- Task: lead a thin plunger wire into its guide tube when the barrel around them is pushed on blind, and hold that tube's rear end central.
- Datum: rear end of the guide tube, on the barrel's axis.
- Barrel bore: 7.5 mm.
- Guide tube: 1.59 mm outside, 0.53 mm bore, running forward from the datum.
- Wire: 0.482 mm, with a point 0.2 mm across. It may arrive up to 3 mm off the axis.
- A 6.5 mm clamp on the wire comes to 6 mm behind the datum and must not touch.
- Load: about 2 N of drag along the wire, which slides through at each dose.
- The wire's unsupported length behind this part should stay short.
- Yearly need: 400.

The wire may arrive 3 mm off axis, so the mouth has to fill most of the 7.5 mm bore. I make it 6.6 mm across, in a body of 7.44 mm. A 45° cone, 3 mm deep, brings the point to a 0.6 mm throat. That is slightly wider than the tube's 0.53 mm bore, and the wire's tapered point rides over the small step.

From the other side, a 1.65 mm socket 4.5 mm deep holds the tube. It leaves 0.03 mm a side for adhesive, as does the outside in the barrel. The body is 8 mm long, which keeps the tube in line.

The mouth ends 3.5 mm behind the datum, so the wire clamp stops 2.5 mm short of it. The throat supports the wire almost at the tube's end.

C360 brass drills cleanly at 0.6 mm and is softer than the wire that rubs on it. Socket, throat and outside are turned in one chucking, and the cone in a second.

The model, in build123d:

```python
"""Wire funnel. Holds the guide tube's rear end in the barrel, and leads the wire in when the barrel is dropped over it.

z runs backward along the barrel's axis; the datum, the guide tube's rear end, lies at z = -79.5.
"""

from build123d import *

BARREL_BORE = 7.5
GUIDE_Z = (-128.5, -79.5)
GUIDE_SOCKET = 1.65
FUNNEL_Z, FUNNEL_D = (-84, -76), (0.6, 6.6)


def outline(plane, points):
    """A sketch through points; a third number rounds that corner."""
    with BuildSketch(plane) as sketch:
        Polygon(*[p[:2] for p in points], align=None)
        for p in (p for p in points if len(p) > 2):
            fillet(sketch.vertices().sort_by_distance((p[0], p[1], 0))[0], p[2])
    return sketch.sketch


def turned(points, mode=Mode.ADD):
    """Half a section, as (radius, z), turned about z."""
    revolve(outline(Plane.XZ, points), Axis.Z, mode=mode)


(front, back), (throat, mouth), r, socket = FUNNEL_Z, (d / 2 for d in FUNNEL_D), BARREL_BORE / 2 - 0.03, GUIDE_SOCKET / 2
with BuildPart() as funnel:
    turned([(socket + 0.2, front), (r - 0.5, front), (r, front + 0.5), (r, back), (mouth, back), (throat, back - mouth + throat), (throat, GUIDE_Z[1]), (socket, GUIDE_Z[1]), (socket, front + 0.2)])

result = funnel.part
```
